This is the cloth over the middle joint of a finger in an air-driven therapy glove; 20,000 a year.

Measure from the middle of the anchor behind the joint, y toward the tip, z = 0 on the cloth's top. The next anchor's middle is at y = 36. Both anchors are 18 long, are glued to the cloth and are pegged through it with 2.9 mm pegs at y = 4.5 and 31.5. Neighbouring panels butt against yours at y = 0 and 36, under the anchors.

The joint's pivot is at y = 18, z = -10, and it bends 90°. The cloth over it must follow with little resistance. Two cords, 0.6 mm thick and 20 mm apart, run along the finger at z = -10 in your side hems. They take the bellows' thrust, so the panel carries none of it. The next finger's centreline is 22.5 mm away. Worn daily and sweated into.

Only the 18 mm between the anchors is free to move, and at 90° it has to grow to about 32 mm over the knuckle. That rules out a firm cloth. I use a nylon-elastane four-way stretch knit, 0.5 mm thick, which doubles its length under about 1.5 N for each 10 mm of width.

The panel is 36 mm long, so both seams fall under the middle of an anchor, which bridges them. Across the finger it is 21 mm wide, 1.5 mm clear of the next one, with 6 mm shoulders and sides reaching down 10 mm to the cords. Round the cords it swells to 21.6 mm, which still leaves 0.9 mm. That puts its hems on the pivot line, where the length does not change as the joint bends, so the cords in the hems stay tight.

Opened out, the panel is a plain rectangle of about 36 × 45 mm. One of 36 × 35 mm would end at the pivot line and leave no cloth to turn for the hems, so the cords would have nothing to run in. The extra 5 mm on each side makes the hem: 1.7 mm goes round the cord, and the other 3.3 mm is zigzag-stitched to the inside of the panel's side, clear of the cord. The cloth loops that hold the anchors down on the finger are sewn inside the same sides, near both ends. I ask their designer to make them 18.4 mm wide instead of 20 mm, so that they fit between the hems.

A steel-rule die cuts the blank with both 3 mm peg holes in one stroke, and the knit takes its rounded form from the finger.

CAD program (OpenSCAD, mm):

```openscad
// Straight middle panel.

$fn = 96;

ANCHOR_L = 18;
ANCHOR_FLOOR = 2;
PEG_D = 3;
PEG_Y = 4.5;
CLOSED = 18;
PITCH = ANCHOR_L + CLOSED;
NEOPRENE = 2;
KNIT = 0.5;
FINGER_W = 21;
FINGER_R = 6;
FINGER_DEPTH = 10;
CORD_D = 0.6;  // the cords, and how far the hems are turned up inside the sides
HEM = 3.3;

module peg_hole(y) {
    translate([0, y, -NEOPRENE - 1])
        cylinder(d = PEG_D, h = NEOPRENE + 1 + ANCHOR_FLOOR);
}

// A finger's rounded back, seen from its end.
module ridge(wall = 0, sink = 0) {
    half = FINGER_W / 2 - wall;
    r = FINGER_R - wall;
    low = FINGER_DEPTH + sink;
    intersection() {
        hull()
            for (s = [-1, 1], z = [-FINGER_R, -low - r])
                translate([s * (half - r), z])
                    circle(r);
        translate([-FINGER_W, -low])
            square([2 * FINGER_W, low + 1]);
    }
}

module at_cords() {
    for (s = [-1, 1])
        translate([s * (FINGER_W / 2 - KNIT), -FINGER_DEPTH])
            children();
}

module fabric_profile() {
    difference() {
        union() {
            difference() {
                ridge();
                ridge(KNIT, 1);
            }
            // the side hems, turned in round the cords and stitched to the sides
            at_cords() {
                circle(CORD_D / 2 + KNIT);
                translate([-KNIT, 0])
                    square([2 * KNIT, HEM]);
            }
        }
        at_cords() circle(CORD_D / 2);
    }
}

difference() {
    translate([0, PITCH, 0])
        rotate([90, 0, 0])
            linear_extrude(PITCH)
                fabric_profile();
    for (y = [PEG_Y, PITCH - PEG_Y])
        peg_hole(y);
}
```
